An upright circuit board hangs beneath the top panel of a small instrument, and one corner needs a link between the two. 4,000 instruments a year, one link in each.

Datum: the point where the panel screw's vertical axis meets the panel's underside. The panel is a casting about 4 mm thick there. Its underside slopes 2.5° and rises away from the board. An M2 x 8 countersunk screw comes down through it.

The board's back is the plane x = +4. An M3 x 10 screw, which also holds a connector, comes through the board along x at y = 0, 11.3 mm below the datum, with 5.9 mm of thread left beyond the board's back.

Pushing or pulling the connector can put 100 N on the link, up or down. Free space behind the board: to x = −7, and from y = −6 to +4.5. Indoors, dry, 15 to 50 °C.

Two threads at right angles in a small block is all this needs, so I saw it from 8 x 6 mm 6061 bar and tap it in a jig.

The 8 mm side runs from x = −4 to +4, so one face lies flat against the board. The top is sawn at 2.5° to sit fully on the sloping panel; a square end would touch along one edge and tilt the board as the screw is tightened.

The M2 thread goes 5.4 mm down and takes the 4 mm of screw that passes the panel. The 100 N pulls at the board's face, so the post can pry about its far top edge: that puts 100 x 8 / 4 = 200 N on the screw, or 200 / 2.07 mm² = 97 MPa. The M3 thread runs right through the 8 mm, more than the 5.9 mm of screw.

About 2.6 mm of metal remains between the two holes. The post is 17 mm long, which leaves 4.2 mm below the lower one.

The part in OpenSCAD (millimetres):

```openscad
// Board post.

$fn = 96;

PITCH = 0.4;  // M2
POINT = 140;
RUN_OUT = 1.5;
CASE_H = 101;
PANEL_T = 4.2;
DRAFT = 2.5;
COVER_THREAD = 5.5;
DSUB_FLANGE_Z = CASE_H - 5.8;
DSUB_SCREW_DROP = 9.5;
POST_W = 8;
POST_T = 6;
POST_H = 17;
POST_RISE = POST_W / 2 * tan(DRAFT);
POST_TOP = CASE_H - PANEL_T + POST_RISE;
POST_SCREW_Z = DSUB_FLANGE_Z - DSUB_SCREW_DROP;
eps = 0.1;

// A drilled hole with its point, downward from the origin.
module blind_hole(d, depth) {
    tip = depth + d / 2 / tan(POINT / 2);
    rotate_extrude()
        polygon([[0, 0], [0, -tip], [d / 2, -depth], [d / 2, 0]]);
}

module tapped_hole(d, depth) {
    translate([0, 0, -depth])
        cylinder(d = d, h = depth);
    blind_hole(d - PITCH, depth + RUN_OUT);
}

difference() {
    // lies on the panel's drafted underside
    rotate([90, 0, 0])
        linear_extrude(POST_T, center = true)
            polygon([
                [-POST_W / 2, -POST_H],
                [POST_W / 2, -POST_H],
                [POST_W / 2, -POST_RISE],
                [-POST_W / 2, POST_RISE]
            ]);

    translate([0, 0, 0.1])
        tapped_hole(2, COVER_THREAD);

    translate([0, 0, POST_SCREW_Z - POST_TOP])
        rotate([0, 90, 0])
            cylinder(d = 3, h = POST_W + 2 * eps, center = true);
}
```
